A sheet-metal hood covers the bearing at one end of a welding positioner, and this part closes the hood's outer end and its underside. Its neighbour is a rolled wrap, 247 mm wide inside, with a half-round top about the bearing's axis and straight sides that end 222 mm below it; the wrap stands 135 mm out from a flange, and its lower outer corner is cut off, 45 mm in and 73 mm up. A rubber grommet for a 40 mm hole sits in the underside, 55 mm from the flange. The hood bears only knocks and spatter, and 200 are made each year.

End wall, sloping corner and underside could be three plates with two extra seams. Folded from one sheet, they need only the seam to the wrap, and the two bends stiffen the wall.

I use 1.5 mm DC01, which bends and TIG-welds well and takes powder coating. The blank is laser-cut 247 mm wide, to sit inside the wrap, with a half-round top of R 123.5. The outer face then lies flush with the wrap's edge.

The cut corner fixes the angles: atan(45/73) = 31.7° for the first bend and the remaining 58.3° for the second, both at 1.5 mm inside radius. The underside runs back 90 mm to the flange. The 40 mm grommet hole is cut in the flat blank, and its near edge stays 35 mm from the flange, clear of bend and weld.

CAD program (FreeCAD, mm):

```python
"""Idler cover end. The bearing's axis is Z, which points out of the hood, and Y is up. The end wall's inner face lies at z = 0, and the flange's outer face at z = -133.5."""

import math
import FreeCAD as App
import Part
from FreeCAD import Vector

X, Y, Z = Vector(1, 0, 0), Vector(0, 1, 0), Vector(0, 0, 1)

t = 1.5
r = 125 - t
long, drop = 135, 222
cx, cz = 45, 73
way, way_out = 40, 55

# The bends have an inner radius of t and an outer radius of 2 * t
first = math.degrees(math.atan2(cx, cz))
back = [2 * t * math.tan(math.radians(a / 2)) for a in (first, 90 - first)]
bends = [
    (Vector(-r, cz - drop + back[0], -t), 0, first),
    (Vector(-r, 2 * t - drop, t - cx - back[1]), first, 90),
]


def side(start, end, radius):
    """The edges of one side of the sheet, from the end wall round both bends to the floor's free edge."""
    edges, last = [], start
    for centre, a, b in bends:
        arc = []
        for degrees in (a, (a + b) / 2, b):
            angle = math.radians(degrees)
            arc.append(centre + Vector(0, -radius * math.sin(angle), radius * math.cos(angle)))
        edges += [Part.LineSegment(last, arc[0]).toShape(), Part.Arc(*arc).toShape()]
        last = arc[2]
    return edges + [Part.LineSegment(last, end).toShape()]


outer = Vector(-r, 0, t), Vector(-r, -drop, t - long)
inner = Vector(-r, 0, 0), Vector(-r, t - drop, t - long)
edges = side(*outer, 2 * t)
edges.append(Part.LineSegment(outer[1], inner[1]).toShape())
edges += reversed(side(*inner, t))
edges.append(Part.LineSegment(inner[0], outer[0]).toShape())
profile = Part.Face(Part.Wire(edges))
sheet = profile.extrude(X * (2 * r))

# The end wall's round top
top = Part.makeCylinder(r, t, Vector(0, 0, 0), Z, 180)
sheet = sheet.fuse(top).removeSplitter()

# The way in the floor is a hole
opening = Part.makeCylinder(way / 2, 3 * t, Vector(0, -drop - t, t - long + way_out), Y)

result = sheet.cut(opening)
Part.show(result)
```
